Below the door of a steel switchgear cubicle, this rail closes the front and ties the two door posts together. The posts' facing flanges are 488 mm apart, and the door's lower edge is 65 mm above the cubicle's base, with a 4 mm gap to keep. The door is 20 mm deep and shuts flush with the rail's front. Boots will hit it, so reckon with 500 N on the middle of the face. It is indoors and painted with the cubicle, and 160 are made each year.

Boots decide the section. A flat 2 mm strip, 61 mm high, has a section modulus of only 41 mm³ against a push from the front. 500 N in the middle of 488 mm is 61 N m, which would fold it.

Turning the upper and lower edges back by 20 mm makes a channel with about 430 mm³, and the same kick gives roughly 143 MPa, safe in S235. The flanges are as deep as the door, so the upper one also forms a clean sill behind the gap.

The rail is 61 mm high, which leaves the 4 mm under the door, and 488 mm long to fit between the posts, where it is welded. It has no holes: a rectangle of 2 mm sheet and two bends with a 2 mm inside radius.

CAD program (build123d, mm):

```python
"""Kick rail."""

import math
from build123d import *

SHEET = 2
DOOR_D = 20
DOOR_GAP = 4
CUBICLE_H = 1760
DOOR_Z = (65, CUBICLE_H - 3)
SCREEN_ZS = (170, 1650)
GUARD_Z = 1100
SWITCH_FRONT = {
    "doors": {"door": {"xs": (-275, 205), "zs": DOOR_Z, "hinge": -1, "hinges": (268, 1545), "locks": (378, 1444), "key": 1444}},
    "drives": {"switch": "Switch rod", "earthing": "Earthing rod"}, "interlock": "Switch",
    "hatch": (-342, 1032), "plate": (312, 1692), "bond": (335, 100), "fittings": {"Lamp switch": [(-342, 855)], "Key socket": [(260, 1550)]},
    "holes": [(-364, 1652), (-307, 1652)], "screen": ("Switch guard", [(-1, SCREEN_ZS[1]), (1, GUARD_Z + 70)]),
}
AXES = {"x": (Plane.YZ, Vector(1, 0, 0)), "y": (Plane.XZ, Vector(0, 1, 0)), "z": (Plane.XY, Vector(0, 0, 1))}


def about(size, middle=0):
    return middle - size / 2, middle + size / 2


def slab(sketch, axis, span, mode=Mode.ADD):
    """Extrudes a sketch, drawn on the other two axes, over a span of this one."""
    plane, way = AXES[axis]
    extrude(Pos(way * min(span)) * plane.location * sketch, abs(span[1] - span[0]), dir=way, mode=mode)


def folded(points, t, r=None):
    """The section of a strip of thickness t whose middle runs through points, bent to an inside radius r."""
    path, middle = [Vector(*p) for p in points], (r or t) + t / 2
    ways = [(b - a).normalized() for a, b in zip(path, path[1:])]
    lefts = [Vector(-w.Y, w.X) for w in ways]
    with BuildSketch() as section:
        with BuildLine():
            for off in about(t):
                last = path[0] + lefts[0] * off
                for k, corner in enumerate(path[1:-1]):
                    turn = math.atan2(ways[k].cross(ways[k + 1]).Z, ways[k].dot(ways[k + 1]))
                    radius = math.copysign(middle, turn)
                    centre = corner - ways[k] * radius * math.tan(turn / 2) + lefts[k] * radius
                    arc = [centre + n * (off - radius) for n in (lefts[k], (lefts[k] + lefts[k + 1]).normalized(), lefts[k + 1])]
                    Line(last, arc[0])
                    ThreePointArc(*arc)
                    last = arc[2]
                Line(last, path[-1] + lefts[-1] * off)
            for k in (0, -1):
                Line(path[k] - lefts[k] * t / 2, path[k] + lefts[k] * t / 2)
        make_face()
    return section.sketch


def channel(span, depth, t=SHEET, turned=False, r=None):
    """A folded channel: its back covers span on the first axis and its legs reach depth on the second, or the other way round."""
    a, b, back = min(span) + t / 2, max(span) - t / 2, math.copysign(t / 2, depth)
    points = [(a, depth), (a, back), (b, back), (b, depth)]
    return folded([p[::-1] for p in points] if turned else points, t, r)


def front_rail(width, zs, depth=DOOR_D):
    with BuildPart() as rail:
        slab(channel(zs, depth, turned=True), "x", about(width))
    return rail.part


door = SWITCH_FRONT["doors"]["door"]
low = 0

result = front_rail(door["xs"][1] - door["xs"][0] + 2 * DOOR_GAP, (low, door["zs"][0] - DOOR_GAP))
```
